Three identical KF25 ends are needed on each cryopump, so 1,200 a year. One stands on the vessel's top plate, one faces it at the foot of the roughing pipe, and one is the pipe's outer end, where the customer connects a pump.

Take the sealing face as datum. A standard centring ring, 26 mm outside, enters each face by 2 mm and holds the faces 3.9 mm apart with an O-ring round it. A hinged clamp pulls on the 15 degree backs of two 40 mm rims. Its jaws reach 6 mm behind each face.

At the other end the part joins either a 25 mm hole in the 12 mm plate, or the end of a tube 28 mm outside and 25 mm inside. Both are stainless 304. It must find its own centre in each.

Inside is high vacuum, or nitrogen at up to 50 °C and 20 kPa over atmosphere. The joint is opened by hand.

All three places offer a 25 mm opening, so one shape serves them. A nose 24.9 mm across and 4 mm long centres the flange in plate or tube, and the 28 mm body behind it stops on the surface and matches the tube's outside for welding.

It is turned from 304 bar, which welds to both neighbours. Spigot, back and bore are cut in one chucking, so the clamp's cone runs true to the nose.

The clamp end follows KF25: a 40 mm rim 3 mm thick, a 15 degree back, and a recess of 26.2 x 2.5 mm. The recess gives the centring ring 0.2 mm of play on diameter and 0.5 mm in depth, so the ring's middle web sets the gap.

The bore is 22 mm. At the full 25 mm there would be no nose; this leaves it a wall of 1.45 mm.

From face to shoulder is 22 mm. The jaws take up 6 mm of that, so 16 mm stays free between clamp and weld.

The part in CadQuery (millimetres):

```python
"""KF flange."""

from math import radians, tan
import cadquery as cq

KF_L = 22
KF_RIM = 3
KF_TAPER = tan(radians(15))
ROUGH_D = 28
ROUGH_WALL = 1.5

rim = (
    cq.Workplane("XZ")
    .polyline([(0, 0), (20, 0), (20, -KF_RIM), (0, -KF_RIM - 20 * KF_TAPER)])
    .close()
    .revolve(360, (0, 0), (0, 1))
)

# KF25, with a spigot for its tube
result = (
    cq.Workplane("XY")
    .circle(ROUGH_D / 2)
    .extrude(-KF_L)
    .union(rim)
    .faces("<Z")
    .workplane(origin=(0, 0, 0))
    .circle((ROUGH_D - 2 * ROUGH_WALL - 0.1) / 2)
    .extrude(4)
    .faces(">Z")
    .workplane(origin=(0, 0, 0))
    .cboreHole(22, 26.2, 2.5)
)
```
